- Job: front housing of a robot wrist. It holds the bearing and the gears that turn the tool.
- Datum: rear seam face, distances forward; tool axis, heights above it.
- Wrist body, at 0: screws from behind, M4 at (±38, 50) and (±10, −44); two fixed Ø4 dowels at (±35, 30).
- Gear shaft on the tool axis: teeth Ø72 from 19 to 29; bearing 50 × 80 × 13 from 39 to 52; rear seal 42 × 52 × 4 from 13 to 17.
- Pinion at height 52: Ø36, from 10 to 30. Its gearhead sits on the seam face: pilot Ø38, two M4 on Ø49. The mesh must be adjustable.
- Bearing retainer at 54: Ø100, six M3 on Ø89.
- Load: 6 kg, 175 mm ahead of the bearing; 9 N m peak drive torque.
- Grease stays in and can be renewed; weld spatter outside.
- 300 a year.

A large wheel with a small pinion 52 mm above it gives an egg-shaped housing. It is sand cast in A356 with cored bores, T6 treated, then machined; milling it from solid would waste most of the block.

The bearing and seal seats are steps of one bore, Ø80 and Ø52, cut from the front in one set-up so that they share an axis. Between them a Ø74 bore clears the wheel by 1 mm all round. About 11 mm of metal stays round the bearing at the front, enough for the retainer's M3 threads.

The pinion's bore is Ø38.5 for a Ø38 pilot, so the gearhead can slide 0.25 mm either way to set the backlash. It is blind and leaves an 8 mm front wall, which closes the grease in. Two M8 plugs, one in front and one at the side, serve for renewing it. The dowel holes are reamed to 4.02 mm, so the case slips over both dowels as long as their spacing, 70 mm, agrees in case and wrist body within about 0.01 mm; each pair is therefore reamed in one set-up.

The model, in build123d:

```python
"""Gear case. x runs to the rear and z up from the tool axis; the seam face is at x = -120, and the front end, 54 forward of it, at x = -174."""

from functools import cache
from math import acos, atan2, cos, degrees, hypot, radians, sin, tan
from typing import NamedTuple
from build123d import *

DRAFT = tan(radians(1.1))  # on every cast wall
LEAD_IN = 0.5
PITCH = {3: 0.5, 4: 0.7, 5: 0.8, 6: 1, 8: 1.25, 10: 1.5, 12: 1.75, 16: 2, 20: 2.5, 32: 1.5}
TAP_DRILL = {3: 2.5, 4: 3.3, 5: 4.2, 6: 5, 8: 6.8, 10: 8.5, 12: 10.2, 16: 14, 20: 17.5, 32: 30.5}


def top(z, x=0, y=0):
    return Plane((x, y, z), (1, 0, 0), (0, 0, 1))


def near(y, x=0, z=0):
    return Plane((x, y, z), (1, 0, 0), (0, -1, 0))


def rear(x, y=0, z=0):
    return Plane((x, y, z), (0, 1, 0), (1, 0, 0))


def front(x, y=0, z=0):
    return Plane((x, y, z), (0, -1, 0), (-1, 0, 0))


def polar(r, angle, x=0, y=0):
    return x + r * cos(radians(angle)), y + r * sin(radians(angle))


def ring(pcd, count, start=0):
    return [polar(pcd / 2, start + 360 * k / count) for k in range(count)]


def grid(us, vs):
    return [(u, v) for u in us for v in vs]


def inset(circles, by):
    return [(x, y, r - by) for x, y, r in circles]


def outline(circles):
    """Arcs and their tangents round circles (x, y, r), anticlockwise; a negative r is a hollow curve."""
    if len(circles) == 1:
        return Wire.make_circle(circles[0][2], top(0, *circles[0][:2]))
    pairs = list(zip(circles, circles[1:] + circles[:1]))
    normals = [degrees(atan2(b[1] - a[1], b[0] - a[0]) - acos((a[2] - b[2]) / hypot(b[0] - a[0], b[1] - a[1]))) for a, b in pairs]
    edges = []
    for ((x, y, r), (nx, ny, nr)), start, end in zip(pairs, normals[-1:] + normals, normals):
        sweep = (end - start) % 360 if r > 0 else -((start - end) % 360)
        edges.append(Edge.make_three_point_arc(*(polar(r, start + sweep * k, x, y) for k in (0, 0.5, 1))))
        edges.append(Edge.make_line(polar(r, end, x, y), polar(nr, end, nx, ny)))
    return Wire(edges)


def half_section(profile):
    """The sketch of a body of revolution about z, from corners (diameter, height), or (diameter, height, radius)."""
    face = Face(Wire.make_polygon([(p[0] / 2, 0, p[1]) for p in profile]))
    for d, h, r in (p for p in profile if len(p) == 3):
        face = face.fillet_2d(r, [face.vertices().sort_by_distance((d / 2, 0, h))[0]])
    return face


def drafted(circles, parting, *heights, edge=0):
    """A body that narrows with its distance from the parting; edge rounds the rim of its outer faces."""
    body = Solid.make_loft([parting.offset(h) * outline(inset(circles, abs(h) * DRAFT)) for h in heights], ruled=True)
    if edge:
        ends = [h for h in (heights[0], heights[-1]) if abs(h) == max(abs(k) for k in heights if k * h >= 0) and h]
        body = body.fillet(edge, [e for e in body.edges() if any(all(abs(parting.to_local_coords(e @ t).Z - h) < 1e-4 for t in (0, 0.5, 1)) for h in ends)])
    return body


def turned(profile, at=Plane.XY):
    return at * Solid.revolve(half_section(profile), 360, Axis.Z)


def spotted(at, spots):
    return [Plane(at.from_local_coords((u, v, 0)), at.x_dir, at.z_dir) for u, v in spots]


class Holes(NamedTuple):
    """Like holes in the face at. kind: drill, flat (spot face), ream, tap (both blind), ream through or tap through; above: metal that may stand before the face;
    fine: the pitch of a fine thread."""
    at: Plane
    spots: list
    d: float
    depth: float
    kind: str = "drill"
    above: float = 0
    fine: float = 0

    @property
    def pitch(self):
        return self.fine or PITCH[self.d]

    @property
    def drill(self):
        if "tap" in self.kind:
            return self.d - self.fine if self.fine else TAP_DRILL[self.d]
        return round(self.d - 0.2 * ("ream" in self.kind), 1)

    @property
    def run_out(self):
        return 2 * self.pitch if "tap" in self.kind else 0.6

    def cutters(self):
        steps = [(self.d, self.above), (self.d, -self.depth)]
        if self.kind in ("tap", "ream"):
            steps += [(self.drill, -self.depth), (self.drill, -self.depth - self.run_out)]
        return [turned([(0, self.above), *steps, (0, steps[-1][1])], place) for place in spotted(self.at, self.spots)]


class Bore(NamedTuple):
    """A stepped bore in the face at: steps (diameter, depth); those named in fits are H7, with a lead-in."""
    at: Plane
    steps: list
    fits: tuple = ()

    def cutters(self):
        profile, start = [(0, 0)], 0
        for d, depth in self.steps:
            profile += [(d + 2 * LEAD_IN, -start), (d, -start - LEAD_IN)] if d in self.fits else [(d, -start)]
            profile.append((d, -depth))
            start = depth
        return [turned(profile + [(0, -start)], self.at)]


def machine(features):
    """Cuts bores and holes from the part that is being built."""
    for feature in features.values():
        add(feature.cutters(), mode=Mode.SUBTRACT)


SLIP_FIT = 4.02
NOSE_SEAM = -120
NOSE_FRONT = -160
NOSE_END = -174
J6_MODULE, J6_WHEEL, J6_PINION = 1, 70, 34
J6_RISE = J6_MODULE * (J6_WHEEL + J6_PINION) / 2
EGG = [(0, 0, 53), (19, 62, 22), (0, -65, 150), (-19, 62, 22)]
NOSE_UPPER, NOSE_LOWER, NOSE_DOWELS = grid((-38, 38), (50,)), grid((-10, 10), (-44,)), grid((-35, 35), (30,))  # screws from behind
NOSE_WALL = 17
NOSE_BORE = 49
GEARHEAD_PILOT = 38
GEARHEAD_SPOTS = ring(49, 2, 135)
MESH_SHIFT = 0.25
J6_BEARING, J6_REAR_SEAL = (50, 80, 13), (42, 52, 4)
RETAINER_SPOTS = ring(89, 6)
GEAR_CASE = {
    "main bore": Bore(front(NOSE_END), [(J6_BEARING[1], J6_BEARING[2] + 2), (74, NOSE_SEAM - NOSE_END - NOSE_WALL),
                                        (J6_REAR_SEAL[1], NOSE_SEAM - NOSE_END - NOSE_WALL + J6_REAR_SEAL[2]), (NOSE_BORE, NOSE_SEAM - NOSE_END)], (J6_BEARING[1], J6_REAR_SEAL[1])),
    "pinion bore": Bore(rear(NOSE_SEAM, 0, J6_RISE), [(GEARHEAD_PILOT + 2 * MESH_SHIFT, 32)], (GEARHEAD_PILOT + 2 * MESH_SHIFT,)),
    "retainer": Holes(front(NOSE_END), RETAINER_SPOTS, 3, 8, "tap"),
    "nose": Holes(rear(NOSE_SEAM), NOSE_UPPER + NOSE_LOWER, 4, 10.5, "tap"),
    "dowels": Holes(rear(NOSE_SEAM), NOSE_DOWELS, SLIP_FIT, 7, "ream"),
    "gearhead": Holes(rear(NOSE_SEAM, 0, J6_RISE), GEARHEAD_SPOTS, 4, 8, "tap"),
    "front plug": Holes(front(NOSE_FRONT, 0, 62), [(0, 0)], 8, 8, "tap through"),
    "side plug seat": Holes(near(-52.5, -149), [(0, 0)], 15, 1.5, "flat", 1),
    "side plug": Holes(near(-51, -149), [(0, 0)], 8, 15, "tap through"),
}


@cache
def gear_case_skin():
    with BuildPart() as skin:
        add(drafted(EGG, front(NOSE_SEAM), 0, NOSE_SEAM - NOSE_FRONT, edge=10))
        add(drafted([(0, 0, EGG[0][2] - 0.6)], front(NOSE_SEAM), 10, NOSE_SEAM - NOSE_END))
    return skin.part


with BuildPart() as case:
    add(gear_case_skin())
    machine(GEAR_CASE)

result = case.part
```
